- Close the open end of a door handle on a laboratory oven.
- The handle is a polished stainless tube, 16 mm outside and 12 mm in bore. Its end is cut square and points at the door's face, 23.5 mm away.
- Fingers pass between the end and the door, so at least 20 mm must stay free there.
- Hands grip this end, and it is wiped with alcohol. There must be no sharp edge and no gap that holds dirt.
- There is no load beyond the touch of a hand.
- 1,000 a year.

A gap-free end on a polished tube means a plug of the same steel, welded in and polished over together with the handle. It is turned from 304 bar in one chucking.

The head is 16 mm across, flush with the tube, and 1.5 mm thick. That is enough metal to weld and grind at the rim, and it leaves 22 mm to the door.

A square outer edge on the head would be sharp where hands grip, so this edge has a radius of 0.5 mm; 1 mm of the rim remains for the weld.

Behind it a spigot of 11.9 mm slips into the 12 mm bore, so the plug centres itself and needs no jig for welding. The spigot is 4 mm long, with a 0.5 mm chamfer that helps it in.

The model, in CadQuery:

```python
"""Handle plug."""

import cadquery as cq

HANDLE_D = 16
HANDLE_WALL = 2
PLUG_L = 5.5
HANDLE_SPIGOT = HANDLE_D - 2 * HANDLE_WALL - 0.1
PLUG_HEAD = 1.5
PLUG_EDGE_R = 0.5  # on the head's outer edge, where hands grip

r, spigot = HANDLE_D / 2, HANDLE_SPIGOT / 2

result = (
    cq.Workplane("XY")
    .circle(r)
    .extrude(PLUG_HEAD)
    .faces(">Z")
    .workplane()
    .circle(spigot)
    .extrude(PLUG_L - PLUG_HEAD)
    .faces(">Z")
    .edges()
    .chamfer(0.5)
    .faces("<Z")
    .edges()
    .fillet(PLUG_EDGE_R)
)
```
